The middle bus bar of a panelboard lies 20 mm behind the flat connectors that it feeds. A spacer has to bridge that gap and carry the current.

- Up to 100 A, at under 2 A/mm2, contact faces included.
- Its foot stands on the flat bar, round a tapped 10-32 hole.
- Its head supports the connector's flat underside, exactly 20 mm higher, so that the connector lies level with the breakers' seat. The connector has a 5.4 mm hole there.
- One 10-32 screw, 4.83 mm in diameter, passes through connector and spacer into the bar and clamps all three.
- An insulating film on the bar leaves a round opening of 11.4 mm.
- Either end may go down, so that it can't be fitted wrongly.
- 28,000 a year, indoors.

A plain tube does this job: the screw runs through it and its two ends are the contacts. With both ends alike, it can't be put in upside down.

The film's 11.4 mm opening sets the outside diameter at 11 mm. The bore is 5.2 mm, 0.37 mm larger than the screw. That leaves π/4 x (11² - 5.2²) = 74 mm2 of copper, so 100 A gives 1.4 A/mm2.

Both outer edges have a 0.4 mm chamfer. It reduces the contact under the connector to a ring from 5.4 to 10.2 mm in diameter, or 59 mm2, which carries 1.7 A/mm2. That is still under the limit of 2.

Copper is needed for the current. At 28,000 a year the post is cold headed: a slug of wire is squared up, hollowed from both ends and pierced, with little waste. Then it is tinned, to keep the clamped faces conducting well.

The part in FreeCAD (millimetres):

```python
"""Connector post. Carries the current from the middle bar up to its connector. Origin: middle of its foot."""

import FreeCAD as App
import Part
from FreeCAD import Vector

TRIM_T = 2
BOX_D = 146
BOX_T = 1.5
CLIP_T = 0.6
BACK_Z = -TRIM_T - CLIP_T - BOX_D
FRONT_T = 1.5
FRONT_Z = -32
RAIL_H = 18
RAIL_Z = BACK_Z + BOX_T + RAIL_H
BRACKET_H = FRONT_Z - FRONT_T - RAIL_Z
BREAKER_H = 56
BREAKER_PLAY = 0.6
SEAT_Z = BRACKET_H - BREAKER_H - BREAKER_PLAY
BAR_T = 3
BAR_Z = 12
BAR_TOP = BAR_Z + BAR_T
LINK_T = 4
PAD_Z = SEAT_Z
POST_D, POST_BORE, POST_EDGE, POST_H = 11, 5.2, 0.4, PAD_Z - LINK_T - BAR_TOP


post = Part.makeCylinder(POST_D / 2, POST_H)
post = post.makeChamfer(POST_EDGE, [e for e in post.Edges if isinstance(e.Curve, Part.Circle)])
post = post.cut(Part.makeCylinder(POST_BORE / 2, POST_H + 2, Vector(0, 0, -1)))

result = post
Part.show(result)
```
